Right wing, as seen from the front, of a survey drone, first stretch of skin outboard of the fuselage. Distances in mm: x from the centre plane, y aft from the root's leading edge, z from the ground.

The section has 2% camber and its chord line at z 347. Leading edge, chord and thickness are 0, 285 and 40 at x 165; 7.7, 246.5 and 33.7 at x 494. A 28 tube at y 72, z 352 carries the bending out to x 488. A 10 tube at y 190, z 352 stops the twist; its metal end reaches x 255 and has an M4 thread from above at x 248, which locks the wing.

A rotor's two ribs, outer faces at x 418 and 482, enter from the front as far as y 96. The rotor lifts up to 84 N, 190 ahead of the bending tube. A 4 thick root rib carries a 28 x 11 plug at y 36, z 350. The rotor's cables need a 14 way from inboard, at y 38, z 352. We build 60 a year.

The tubes take the bending, so this skin gives the shape and carries twist. The rotor's 84 N x 0.19 m = 16 N m must reach the anti-twist tube. Between root and rotor the section encloses roughly 6,400 mm², so a 0.9 mm skin sees 16,000 / (2 x 6,400 x 0.9) = 1.4 MPa. Sintered PA12 manages that easily, and at 60 a year it needs no mould.

The rotor's ribs need a bay, so the nose is cut away from x = 417.9 to 482.1, back to y = 102. A 1.2 mm wall lines it and gives the ribs something to be glued to. The bay's side walls have holes for the tube and the cables.

Two thin webs, at x = 250 and 335, keep the skin from buckling. Just behind the root rib a 1.5 mm wall backs it up. A sleeve with a 10.3 mm bore guides the anti-twist tube, and a 14 mm boss takes the lock screw, its head sunk in an 8.4 mm well.

CAD program (CadQuery, mm):

```python
"""Right inner panel."""

import math
import cadquery as cq

BOND = 0.1  # glue line round tubes, frames and ribs
CLEAR = {2: 2.4, 3: 3.4, 4: 4.5, 5: 5.5}  # ISO 273 clearance holes
CHORD_Z = 347
WING_ROOT, WING_TIP = (165, 0, 285, 40), (1190, 24, 165, 20.5)
CAMBER, TRAILING_EDGE = 0.02, 1.2
SKIN, ROOM_BACK = 0.9, 0.88
PANEL_JOINTS = (494, 872)
WEBS = (250, 335, 560, 630, 700, 765, 950, 1030, 1105)
SPAR_Y, SPAR_Z, TWIST_Y = 72, 352, 190
SOCKET_D = 28
SOCKET_END = 488
TWIST_D = 10
TWIST_HALF = 241
TUBE_END, WING_SCREW_X, WING_SCREW_SEAT = (14, 25), 248, 8.5  # the wing's lock: the tube end's head and shank, and the screw through it
RIB_T = 4
PLUG_Y = 36
PLUG_Z = 350
PLUG_SIZE = (28, 11)
NACELLE_X, PIVOT_Y, THRUST_Z = 450, -118, 339
PLATE_X = 32
WIRE_HOLE, WIRE_HOLE_D, BAY_BACK = (156, 13), 14, 102


def block(x, y, z):
    return cq.Solid.makeBox(x[1] - x[0], y[1] - y[0], z[1] - z[0], cq.Vector(x[0], y[0], z[0]))


def rod(d, a, b):
    a, b = cq.Vector(*a), cq.Vector(*b)
    return cq.Solid.makeCylinder(d / 2, (b - a).Length, a, b - a)


def foil_point(u, side, chord, thick):
    """Height of a NACA four-digit section's upper (1) or lower (-1) face at the share u of its chord."""
    half = 5 * thick * (0.2969 * math.sqrt(u) - 0.126 * u - 0.3516 * u ** 2 + 0.2843 * u ** 3 - 0.1036 * u ** 4)
    line = CAMBER * chord * (1 - ((u - 0.4) / (0.4 if u < 0.4 else 0.6)) ** 2)
    return line + side * (half + u * TRAILING_EDGE / 2)


def foil(x, lead, chord, thick, wall=0.0):
    """A wing section across X; with wall, the room inside it, which ends at the share ROOM_BACK of the chord."""
    back = ROOM_BACK if wall else 1

    def spot(s):
        u = back * (1 - math.cos(s * math.pi / 28))
        return cq.Vector(0, u * chord, foil_point(min(u, 1), -1 if s < 0 else 1, chord, thick))

    points = []
    for k in range(-14, 15):
        along = (spot(min(k + 0.01, 14)) - spot(max(k - 0.01, -14))).normalized()
        p = spot(k) + cq.Vector(0, along.z, -along.y) * wall
        points.append(cq.Vector(x, lead + p.y, CHORD_Z + p.z))
    return cq.Wire.assembleEdges([
        cq.Edge.makeSpline(points, parameters=list(range(29))),
        cq.Edge.makeLine(points[-1], points[0]),
    ])


def tapered(root, tip, x):
    """The row (x, leading edge, chord, thickness) at x, on the straight taper from root to tip."""
    return tuple(a + (b - a) * (x - root[0]) / (tip[0] - root[0]) for a, b in zip(root, tip))


def aerofoil(x0, x1, wall=0.0):
    """The tapered wing from x0 to x1; with wall, the room inside it."""
    sections = [foil(*tapered(WING_ROOT, WING_TIP, x), wall) for x in (x0, x1)]
    return cq.Workplane(obj=cq.Solid.makeLoft(sections, True))


def web(x, thick=SKIN, slot=True):
    """A web at x with the cable way, the spar's seat and the slot that lightens it."""
    _, lead, chord, depth = tapered(WING_ROOT, WING_TIP, x)
    first, last = SPAR_Y + SOCKET_D / 2 + 8, min(lead + 0.66 * chord, TWIST_Y - 14)
    wall = (
        cq.Workplane("YZ", origin=(x, 0, 0))
        .moveTo(150, 350).rect(400, 100)
        .moveTo(lead + 0.125 * chord, CHORD_Z + 0.6 * CAMBER * chord).circle(0.22 * depth)
        .moveTo(SPAR_Y, SPAR_Z).circle(SOCKET_D / 2 + BOND)
    )
    if slot:
        wall = wall.moveTo((first + last) / 2, CHORD_Z + 0.9 * CAMBER * chord).slot2D(last - first, 0.42 * depth)
    return wall.extrude(thick)


def wing_panel(x0, x1, keep):
    """Skin and webs from x0 to x1; keep: what else stays solid inside."""
    room = aerofoil(x0 - 1, x1 + 1, SKIN)
    for solid in [*(web(x) for x in WEBS if x0 < x < x1), *keep]:
        room = room.cut(solid, clean=False)
    return aerofoil(x0, x1).cut(room, clean=False)


def bay(grow):
    half = PLATE_X + BOND
    return block((NACELLE_X - half - grow, NACELLE_X + half + grow), (-50, BAY_BACK + grow), (300, 400))


def lock(d, low):
    return rod(d, (WING_SCREW_X, TWIST_Y, SPAR_Z + low), (WING_SCREW_X, TWIST_Y, SPAR_Z + 30))


def make_right_inner_panel():
    root, land = WING_ROOT[0], WING_ROOT[0] + RIB_T
    wire_y, wire_z, tube_end = PIVOT_Y + WIRE_HOLE[0], THRUST_Z + WIRE_HOLE[1], TWIST_HALF + TUBE_END[0]
    panel = wing_panel(root, PANEL_JOINTS[0], [
        web(land, 1.5, slot=False),
        bay(1.2),
        lock(TUBE_END[0], -30),
        rod(TWIST_D + 3, (land, TWIST_Y, SPAR_Z), (tube_end + 3, TWIST_Y, SPAR_Z)),
    ])
    for tool in (
        bay(0),
        lock(CLEAR[4], 0),
        lock(8.4, WING_SCREW_SEAT),
        rod(TWIST_D + 0.3, (root, TWIST_Y, SPAR_Z), (tube_end + 5, TWIST_Y, SPAR_Z)),
        rod(SOCKET_D + 2 * BOND, (NACELLE_X - 40, SPAR_Y, SPAR_Z), (SOCKET_END, SPAR_Y, SPAR_Z)),
        rod(WIRE_HOLE_D, (NACELLE_X - 40, wire_y, wire_z), (SOCKET_END, wire_y, wire_z)),
    ):
        panel = panel.cut(tool, clean=False)
    plug = (
        cq.Workplane("YZ", origin=(root, PLUG_Y, PLUG_Z))
        .rect(PLUG_SIZE[0] + 1, PLUG_SIZE[1] + 1)
        .extrude(RIB_T + 3)
    )
    return panel.cut(plug, clean=False)


result = make_right_inner_panel()
```
